The overview camera of a bomb disposal robot stands at the end of a folding mast. This part joins the two.

- Mast: a 20 mm square bar with an M6 thread in the middle of its end.
- Camera: a metal case 60 mm wide, with a flat underside of 52 × 56 mm between its rounded edges and an M6 thread in the middle of it.
- The underside stands 40 mm beyond the bar's end, square to the bar.
- The camera must keep its aim when its edge is knocked with 50 N, 30 mm off the mast's axis.
- An M6 stud through the part may be counted on for a pull of 2 kN.
- The mast is swung up and down by hand, so weight at its end is unwelcome.
- Outdoor use; 100 a year.

One stud pulls bar, collar and camera together, and friction alone keeps the aim. That calls for a wide contact at each end, so I make a round cup, turned from 6061 bar.

Under the camera the cup ends in a rim of 42 mm outside and 30 mm inside diameter. All its contact lies far from the axis, and it stays within the flat's 52 mm. Toward the mast it narrows over a 10 mm cone to 30 mm, which just covers the bar's 28.3 mm diagonal.

The bar's end is the weaker joint, with a mean radius of about 8 mm: 0.15 × 2,000 N × 8 mm = 2.4 N m, against the knock's 1.5.

The collar's length also sets the aim. Only turning the camera tightens the stud, and at a fixed 40 mm the camera comes tight wherever the threads end, up to half a turn off. So the collar is turned 40.5 mm long, and its rim is faced for each mast until the camera comes hand-tight about 15° short of its aim. At M6's pitch of 1 mm that takes off 1 mm at most, and the last 15° stretch the stud by 0.04 mm, which gives it more than the 2 kN. The underside then stands 39.5 to 40.5 mm beyond the bar's end; the model shows the collar faced, at the middle length of 40 mm.

The stud passes a 6.6 mm hole in a floor 12 mm thick. Above the floor the cup is hollow, with a 6 mm wall, which saves weight at the mast's end.

The model, in CadQuery:

```python
"""Mast collar."""

import cadquery as cq

CLEAR = {3: 3.4, 4: 4.5, 5: 5.5, 6: 6.6, 8: 9}
COLLAR_L = 40  # as fitted: turned 0.5 longer, then the rim is faced to suit each mast, which sets the camera's aim
COLLAR_FLOOR = 12


def turned(*corners):
    """Revolves a profile of (diameter, z) about z."""
    return (
        cq.Workplane("XZ")
        .polyline([(d / 2, z) for d, z in corners])
        .close()
        .revolve(360, (0, 0, 0), (0, 1, 0))
    )


collar = turned((CLEAR[6], 0), (30, 0), (42, 10), (42, COLLAR_L), (30, COLLAR_L), (30, COLLAR_FLOOR), (CLEAR[6], COLLAR_FLOOR))

result = collar
```
